- Cushions the end of travel of a robot arm's waist joint. A steel stop slides along an arc and is driven into it; there is one cushion at each end. At rest both touch the stop, each squeezed by 0.25 mm, and so keep it in the middle.
- It lies in a machined aluminium channel about the joint's axis: mean radius 77 mm, 12 mm wide, 20 mm deep, corners of 3 mm radius. The channel may be cut up to 55 mm long and is mostly open above.
- The stop's face nearly fills the channel's width. It may squeeze the cushion by 9 mm, those 0.25 mm included, before it lands on metal: the stop's own groove is 6 mm deeper than the cushion's channel, and ends 9 mm in under the cushion's free end.
- The blow is about 7 J. After it the drive can go on pushing with 170 N m, which is 2.2 kN at this radius.
- The stop runs in grease. Washing water and coolant can reach it.
- 800 a year.

The cushion has to absorb 7 J within 9 mm and still hold 2.2 kN. A force that rises evenly to 2.2 kN over 9 mm takes ½ × 2.2 × 9 = 9.9 J, which leaves some margin.

Urethane rubber of 95 Shore A suits this. It is stiff for its size and stands grease, and in a polyether grade water too. At 45 mm long, the 9 mm stroke is 20 % compression. The section of 10.4 × 20 mm then carries 10.6 MPa. The exact force at that squeeze is still to be tested.

Rubber keeps its volume, so it needs somewhere to go. The piece is 1.6 mm narrower than its channel, and what doesn't fit sideways rises through the open top. Over the stop's groove it can also bulge down, so the test must show too that the stop doesn't nip it on landing.

It is a plain curved block with 3 mm corners to match the channel, cut from 20 mm sheet, so no mould is needed. The end away from the stop is bonded down, which leaves the rest free to shorten.

The model, in CadQuery:

```python
"""J1 buffer."""

import math
import cadquery as cq


def polar(radius, angle):
    return radius * math.cos(math.radians(angle)), radius * math.sin(math.radians(angle))


STOPS, STOP_CORNER = dict(J1=dict(radius=77, width=12, length=45, height=20)), 3  # the bed, and a buffer
BUFFER_ROOM = 1.6  # lets it swell


def sector(inner, outer, first, last, corner, height):
    """A band between two radii and two angles about the origin, with rounded corners."""
    a, b = [[polar(radius, turn) for turn in (first, (first + last) / 2, last)] for radius in (outer, inner)]
    return (
        cq.Workplane("XY")
        .moveTo(*a[0])
        .threePointArc(a[1], a[2])
        .lineTo(*b[2])
        .threePointArc(b[1], b[0])
        .close()
        .extrude(height)
        .edges("|Z")
        .fillet(corner)
    )


def stop_angle(joint, length):
    return math.degrees(length / STOPS[joint]["radius"])


def stop_band(joint, first, last, height, play=0):
    """A stretch of a stop's bed, made narrower by play."""
    radius, half = STOPS[joint]["radius"], (STOPS[joint]["width"] - play) / 2
    return sector(radius - half, radius + half, first, last, STOP_CORNER, height)


joint = "J1"

result = stop_band(joint, 0, stop_angle(joint, STOPS[joint]["length"]), STOPS[joint]["height"], BUFFER_ROOM)
```
